We need the large wheel of the first reduction in a robot's forearm gearbox, 1,000 a year. It sits on a 24 mm shaft against a 28 mm shoulder, which is the datum; the seat is 29 mm long and ends level with the gearbox floor. The shaft has a key 8 wide, 20 long and 3 proud. The driving pinion has 22 teeth of module 1.5, 20°, on a centre distance of 97.5 mm, and its teeth reach from 0 to 25 mm. Another gear, 237 mm across, turns on an axis 204 mm away in the same plane. The wheel passes 106 N m at peak, in both directions, in an oil bath.

With 22 teeth on the pinion, 97.5 mm of centre distance leaves 2 × 97.5 / 1.5 − 22 = 108 for the wheel. Its tips are 165 across and pass the neighbouring gear with 3 mm to spare.

I make it a plain disc, 24 thick. It stays inside the pinion's width and stands 5 clear of the floor. A thinner web would save weight but cost a turning step.

The key's straight flank is only 12 mm long, and 106 N m would press it with about 245 MPa. So the bore is 0.03 tight. That fit alone grips about 300 N m, and the key is a reserve. The material is 16MnCr5, hobbed and case-hardened, with its bore ground. Tooth force is 106 / 0.081 = 1.3 kN.

The model, in build123d:

```python
"""First wheel. It turns about z. The shaft's shoulder is at z = 243, and the seat runs down from it to the gearbox floor at z = 214."""

import math
from collections import namedtuple
from build123d import *

LEFT, RIGHT, BACK, FRONT, UP, DOWN = (Vector(v) for v in ((1, 0, 0), (-1, 0, 0), (0, 1, 0), (0, -1, 0), (0, 0, 1), (0, 0, -1)))
ORIGIN = Vector(0, 0, 0)
Flat = namedtuple("Flat", "at way size", defaults=[(3000, 3000)])  # a milled plane
Bore = namedtuple("Bore", "at way d depth rough lead", defaults=[0, 0])  # rough: the hole that is there before; lead: chamfer of a seat
Spigot = namedtuple("Spigot", "at way d depth rough")
Slot = namedtuple("Slot", "at way length width radius depth")  # a pocket with round corners
Gland = namedtuple("Gland", "at way bore cord face", defaults=[False])  # the groove for an O-ring of that size: round a spigot, or in a face
Turned = namedtuple("Turned", "outer inner edge grooves", defaults=[(), 0.5, ()])  # (diameter, z) along the axis; edge: chamfer; grooves: (root, from, to)
Gear = namedtuple("Gear", "module teeth start end thin pressure", defaults=[0.04, 20])  # thin: what a tooth lacks for backlash, in modules
PITCH = {3: 0.5, 4: 0.7, 5: 0.8, 6: 1, 8: 1.25, 10: 1.5, 12: 1.75, 16: 2, 20: 2.5, 24: 3}
KEY = {16: (5, 5, 2), 24: (8, 7, 3), 28: (8, 7, 3), 35: (10, 8, 3), 48: (14, 9, 3.5)}  # DIN 6885 by shaft: width, height, proud
PRESS = 0.04
GLAND_DEPTH, GLAND_WIDTH = 3 / 4, 4 / 3  # in cords: an O-ring is squeezed 25% and fills 79% of its groove


def across(way):
    """The two axes that lie across a direction."""
    return (BACK, UP) if abs(way.X) > 0.5 else (LEFT, UP) if abs(way.Y) > 0.5 else (LEFT, BACK)


def facing(at, way):
    return Plane(at, x_dir=across(way)[0], z_dir=way)


def polar(radius, angle):
    return radius * math.cos(math.radians(angle)), radius * math.sin(math.radians(angle))


def around(centre, radius, angles):
    return [(centre[0] + polar(radius, a)[0], centre[1] + polar(radius, a)[1]) for a in angles]


def steps(start, *lands):
    """A stepped outline from z = start: each land is (diameter, the z where it ends)."""
    starts = [start, *(z for _, z in lands)]
    return [p for (d, z), z0 in zip(lands, starts) for p in ((d, z0), (d, z))]


def pitch(holes):
    return holes.fine or PITCH[holes.d]


WHEEL_4A = Gear(1.5, 108, 219, 243)


def oblong(a0, a1, b0, b1, r):
    return [(a0 + r, b0 + r, r), (a1 - r, b0 + r, r), (a1 - r, b1 - r, r), (a0 + r, b1 - r, r)]


def hull(circles):
    """The outline that a belt takes round circles (a, b, radius), listed anticlockwise."""
    pairs = list(zip(circles, circles[1:] + circles[:1]))
    normals = [math.degrees(math.atan2(q[1] - p[1], q[0] - p[0]) - math.acos((p[2] - q[2]) / math.dist(p[:2], q[:2]))) for p, q in pairs]
    with BuildSketch() as sketch:
        with BuildLine():
            for k, (p, q) in enumerate(pairs):
                wrap = (normals[k] - normals[k - 1]) % 360
                ThreePointArc(*around(p, p[2], (normals[k] - wrap, normals[k] - wrap / 2, normals[k])))
                Line(*around(p, p[2], [normals[k]]), *around(q, q[2], [normals[k]]))
        make_face()
    return sketch.sketch


def spun(points, at=ORIGIN, way=UP):
    """A body of revolution through (diameter, distance along way), with a corner radius as a third size."""
    with BuildPart() as body:
        with BuildSketch(Plane.XZ) as half:
            Polygon(*[(p[0] / 2, p[1]) for p in points], align=None)
            for d, z, radius in (p for p in points if len(p) == 3):
                fillet(half.vertices().sort_by_distance((d / 2, z, 0))[0], radius)
        revolve(axis=Axis.Z)
    return facing(at, way) * body.part


def chamfered(line, edge, inside=False):
    """A stepped outline with its outer corners broken."""
    sign, out = -1 if inside else 1, []
    for k, (d, z) in enumerate(line):
        before = line[k - 1] if k else (d - sign * 100, z)
        after = line[k + 1] if k + 1 < len(line) else (d - sign * 100, z)
        if before[1] == z and after[0] == d and sign * (d - before[0]) > 2 * edge:
            out += [(d - sign * 2 * edge, z), (d, z + edge)]
        elif after[1] == z and before[0] == d and sign * (d - after[0]) > 2 * edge:
            out += [(d, z - edge), (d - sign * 2 * edge, z)]
        else:
            out.append((d, z))
    return out


def outlines(shape):
    """Outside and bore of a turned piece, with their chamfers."""
    return chamfered(shape.outer, shape.edge), chamfered(shape.inner, shape.edge, inside=True)


def turned(shape):
    outer, inner = outlines(shape)
    if not inner:
        inner = [(0, outer[0][1]), (0, outer[-1][1])]
    elif inner[0][1] > outer[0][1]:
        inner = [(0, outer[0][1]), (0, inner[0][1]), shape.inner[0], *inner[2:]]
    body = spun(outer + inner[::-1])
    for root, start, end in shape.grooves:
        body -= spun([(root, start), (root + 8, start), (root + 8, end), (root, end)])
    return body


def drilled_depth(holes):
    return holes.depth + (3 * pitch(holes) if holes.kind == "tap" else 2 if holes.kind == "ream" else 0)


def cutters(cut):
    """The metal that a machined feature takes away."""
    if isinstance(cut, Flat):
        return [facing(cut.at, cut.way) * Pos(-cut.size[0] / 2, -cut.size[1] / 2) * Solid.make_box(*cut.size, 30)]
    if isinstance(cut, Spigot):
        return [spun([(cut.d - 2, 0), (cut.d, -1), (cut.d, -cut.depth), (cut.rough + 2, -cut.depth), (cut.rough + 2, 0)], cut.at, cut.way)]
    if isinstance(cut, Slot):
        return [Solid.extrude((facing(cut.at, cut.way) * hull(oblong(-cut.width / 2, cut.width / 2, -cut.length / 2, cut.length / 2, cut.radius))).face(), cut.way * -cut.depth)]
    if isinstance(cut, Gland):
        outside, depth = cut.bore + 2 * GLAND_WIDTH * cut.cord, GLAND_DEPTH * cut.cord
        return [spun([(cut.bore, 0), (cut.bore, -depth), (outside, -depth), (outside, 0)], cut.at, cut.way)]
    if isinstance(cut, Bore):
        mouth = [(cut.d, -cut.lead), (cut.d + 2 * cut.lead, 0)] if cut.lead else [(cut.d, 0)]
        return [spun([(0, -cut.depth), (cut.d, -cut.depth), *mouth, (0, 0)], cut.at, cut.way)]
    pilot = round(cut.d - pitch(cut) + 0.001, 1) if cut.kind == "tap" else cut.d - 0.3 if cut.kind == "ream" else None
    floor = [(0, -drilled_depth(cut)), (pilot, -drilled_depth(cut)), (pilot, -cut.depth)] if pilot else [(0, -cut.depth - 0.3 * cut.d * (cut.kind == "point"))]
    mouth = [(cut.sink[0], 0), cut.sink, (0, cut.sink[1])] if cut.sink else [(0, 0)]
    tool = spun([*floor, (cut.d, -cut.depth), (cut.d, 0), *mouth])
    return [facing(p, cut.way) * tool for p in cut.points]


def machine(*cuts):
    """Takes machined features out of the piece that is being built."""
    for cut in cuts:
        add(cutters(cut), mode=Mode.SUBTRACT)


def backlash(gear):
    return round(gear.thin * gear.module, 3)


def add_toothed(shape, gear):
    """Adds a turned blank with involute teeth; the first tooth stands on +x."""
    radius = gear.module * gear.teeth / 2
    base, root, tip = radius * math.cos(math.radians(gear.pressure)), radius - 1.25 * gear.module, tips(gear) / 2
    roll = lambda r: math.tan(math.acos(min(base / r, 1))) - math.acos(min(base / r, 1))
    half = lambda r: math.degrees((math.pi * gear.module / 2 - backlash(gear)) / (2 * radius) + roll(radius) - roll(r))
    low, step, edges = max(base, root), 360 / gear.teeth, []
    for turn in (k * step for k in range(gear.teeth)):
        for sign in (1, -1):
            flank = lambda *radii: [polar(r, turn + sign * half(r)) for r in radii]
            edges += [Edge.make_three_point_arc(*flank(low, (low + tip) / 2, tip)), *([Edge.make_line(*flank(root, low))] if low > root else [])]
        for r, start, end in ((tip, -half(tip), half(tip)), (root, half(root), step - half(root))):
            edges.append(Edge.make_three_point_arc(*[polar(r, turn + a) for a in (start, (start + end) / 2, end)]))
    rim = Face(Wire.combine(edges)[0], [Wire.make_circle(root - 2.2)])
    add(turned(shape._replace(outer=[(2 * root - 2 if d == 2 * tip else d, z) for d, z in shape.outer])))
    extrude(Pos(0, 0, gear.start) * rim, gear.end - gear.start, dir=UP)


def tips(gear):
    return gear.module * (gear.teeth + 2)


def keyway(shaft):
    """Width of a hub's keyway, and how far it reaches from the axis."""
    return KEY[shaft][0], shaft / 2 + KEY[shaft][2] + 0.3


def cut_keyway(shaft):
    width, reach = keyway(shaft)
    Box(reach, width, 2000, align=(Align.MIN, Align.CENTER, Align.CENTER), mode=Mode.SUBTRACT)


def plain_wheel(gear, bore, hub=(), tight=PRESS / 2):
    end = hub[1] if hub else gear.end
    return Turned(steps(gear.start, (tips(gear), gear.end), *([hub] if hub else [])), steps(gear.start, (bore - tight, end)))


FIRST_KEY = (24, 230, 20)
FIRST_WHEEL = plain_wheel(WHEEL_4A, FIRST_KEY[0], tight=0.03)
shape = FIRST_WHEEL
gear = WHEEL_4A
shaft = FIRST_KEY[0]
cuts = ()

with BuildPart() as wheel:
    add_toothed(shape, gear)
    machine(*cuts)
    if shaft:
        cut_keyway(shaft)

result = wheel.part
```
